Two hinge arms and a plastic door have to become one unit. Your piece ties them together.

The arms are 4 mm stainless sheet and lie level, one above the other. The lower one's top is 99 mm above the floor, the upper one's underside 163 mm. Both are welded to your piece. The door has four bosses with M4 inserts, 22 mm apart lengthwise and 32 mm in height, centred at 131 mm. Their ends lie in one upright plane.

A 40 N magnet holds the door shut, 225 mm behind the bosses' centre and 103 mm above it. If someone pulls at the hinge end, the bosses take that moment. Wet floors splash the area. One per robot, 2,000 a year.

The gap between the arms is 64 mm, and the plate fills it exactly, so the arms locate on its edges for welding. It is stainless 304 like them, which avoids a mixed weld and needs no paint, only passivating.

The magnet's moment is 40 N × 225 mm = 9 N m lengthwise. Over 22 mm that loads each of two screws with about 205 N. Its height adds 40 N × 103 mm = 4.1 N m, over 32 mm another 64 N, so the worst screw takes about 270 N. The screws sit 16 mm from the welded edges, so half the plate's width, 21 × 4 mm, sees 4.3 N m, or 77 MPa. Four millimetres are enough.

The plate is 42 mm wide, which leaves 10 mm from each hole's centre to the edge. The holes are 4.5 mm, so the four screws find their inserts. It is a plain laser-cut blank.

The model, in OpenSCAD:

```openscad
// Door plate, drawn flat about its middle, which is 131 mm above the floor.
// x runs to the robot's rear, y up; the bosses meet it at z = 0.

$fn = 96;
eps = 0.01;

SIDES = [-1, 1];
DOOR_POST = [16, 100, 162];
DOOR_BOSSES = [[22, 32], [-129, 131]];
DOOR_T = 4;

pitch = DOOR_BOSSES[0];
foot = DOOR_POST[1];
head = DOOR_POST[2];

module bores(d, pitch, depth) {
    for (i = SIDES, k = SIDES)
        translate([i * pitch[0] / 2, k * pitch[1] / 2, -eps])
            cylinder(d = d, h = depth + 2 * eps);
}

module plate() {
    difference() {
        translate([0, 0, DOOR_T / 2])
            cube([pitch[0] + 20, head - foot + 2, DOOR_T], center = true);
        bores(4.5, pitch, DOOR_T);
    }
}

plate();
```
